One end of a turning grill basket hangs in an oven bracket, and this short axle carries it there at 4 rpm, dry, in air at 230 °C. With distances taken outward from the outer face of the basket's end plate, which is 1.2 mm thick with a 4.6 mm hole, the bracket is a 3 mm plate centred at 15.75 mm, with an open notch 4.2 mm wide and 6 mm free behind it; inside the end plate there is room 11 mm across and 2 mm deep. The axle must hold the basket endways with 1 to 2 mm of float and carry 13 N, and 50,000 are needed a year.

The notch wants a round neck, and the endways hold wants a shoulder on both sides of it. I turn a neck of 4 mm diameter, 4.5 mm wide, into 5 mm square bar. That gives 1.5 mm of float on the bracket, and even across its flats the bar is too wide to pull through the 4.2 mm notch. The knob beyond the neck is 3 mm long with its corners broken, and the whole stub reaches 21 mm from the plate.

At the plate a 4.4 mm tenon passes through the hole and is riveted over into a head 7 mm across and 0.8 mm high, well within the room inside. With 13 N at the far end of the neck, 18 mm out, the tenon sees 234 N·mm, or 28 MPa.

I use 304: it can be riveted and welded and does not rust. An automatic lathe makes the neck and tenon from drawn bar, and the flats give the riveting fixture its hold.

The part in CadQuery (millimetres):

```python
"""Idler stub."""

import cadquery as cq

PLATE_T = 1.2
SQUARE, SQUARE_R = 5, 0.5  # the bar's width across its flats, and its corner radius
IDLER_L, KNOB_L, NECK_L, NECK_D = 21, 3, 4.5, 4  # the neck runs in the notch of the fryer's wall bracket
KNOB_FACE_D = 6
TIP_CHAMFER = 1.2
TENON_D = 4.4
RIVET_D, RIVET_H = 7, 0.8
TENON_L = round(PLATE_T + RIVET_H * (RIVET_D / TENON_D) ** 2, 1)  # before it is riveted


def square_stub(length, face_d, riveted):
    """Square bar along z from its shoulder, with a turned lead-in at the tip and a tenon for the plate."""
    bar = cq.Workplane("XY").rect(SQUARE, SQUARE).extrude(length).edges("|Z").fillet(SQUARE_R)
    lead_in = (
        cq.Workplane("XZ")
        .polyline([
            (face_d / 2, length),
            (face_d / 2 + TIP_CHAMFER, length - TIP_CHAMFER),
            (face_d / 2 + TIP_CHAMFER, length),
        ])
        .close()
        .revolve(360, (0, 0, 0), (0, 1, 0))
    )
    tenon = cq.Workplane("XY").circle(TENON_D / 2).extrude(-PLATE_T if riveted else -TENON_L)
    stub = bar.cut(lead_in).union(tenon)
    if riveted:
        rivet = cq.Workplane("XY").workplane(offset=-PLATE_T).circle(RIVET_D / 2).extrude(-RIVET_H)
        stub = stub.union(rivet)
    return stub


riveted = True

neck = (
    cq.Workplane("XY")
    .workplane(offset=IDLER_L - KNOB_L)
    .circle(SQUARE)
    .circle(NECK_D / 2)
    .extrude(-NECK_L)
)

result = square_stub(IDLER_L, KNOB_FACE_D, riveted).cut(neck)
```
